- Protects a drone motor's three phase leads where they pass two metal parts.
- Datum: the motor's axis; z = 0 at the lower mouth of the passage.
- Passage: a curved slot with round ends, 8 mm wide, on an 18.5 mm radius, with 32° between its end centres. It runs through a 4 mm plate and the 2 mm plate on top of it.
- Leads: three, each 3.2 mm over the insulation, side by side at 3.6 mm pitch. They bend away above the upper plate.
- Nothing may project below z = 0, where windings lie close.
- No load beyond the leads' rubbing under vibration; warm air and some damp.
- 480 a year.

Milled edges would chafe the insulation as the motor vibrates, so the bush covers the passage over its full 6 mm. PA12 is an insulator and stands rubbing. Sintering makes the curved slot without a tool, on the flange as its flat base.

The outside is 0.1 mm smaller than the passage all round, which leaves room for adhesive. With a 0.9 mm wall the opening is 6 mm wide and about 16 mm long on its arc. Three leads at 3.6 mm pitch take 10.4 mm of that, so they go through without being squeezed.

A flange 0.9 mm thick reaches 0.9 mm past the passage's edge. It sets the bush's depth, stops it from dropping toward the windings, and covers the upper edge where the leads bend. The lower end is flush with the plate.

The part in build123d (millimetres):

```python
"""Lead bush. Lines the vent that the phase leads take through mount and base. The passage's lower mouth, the brief's z = 0, lies at z = 9 here."""

from build123d import *

BOND = 0.1
CUP_TOP = 15
VENT_R, VENT_W, VENT_ARC = 18.5, 8, 32  # air and phase leads
LINER = 0.9  # wall and flange of the bush round the leads
BASE_LOW = 9


def vent_outline(z, angles=(0, 90, 180, 270), grow=0.0):
    with BuildSketch(Plane.XY.offset(z)) as outline:
        for angle in angles:
            SlotArc(Edge.make_circle(VENT_R, start_angle=angle - VENT_ARC / 2, end_angle=angle + VENT_ARC / 2), VENT_W + 2 * grow)
    return outline.sketch


UP = (0, 0, 1)

toward_arm = [180]
with BuildPart() as bush:
    extrude(vent_outline(BASE_LOW, toward_arm, -BOND), amount=CUP_TOP - BASE_LOW, dir=UP)
    extrude(vent_outline(CUP_TOP, toward_arm, LINER), amount=LINER, dir=UP)
    extrude(vent_outline(BASE_LOW, toward_arm, -BOND - LINER), amount=CUP_TOP, dir=UP, mode=Mode.SUBTRACT)

result = bush.part
```
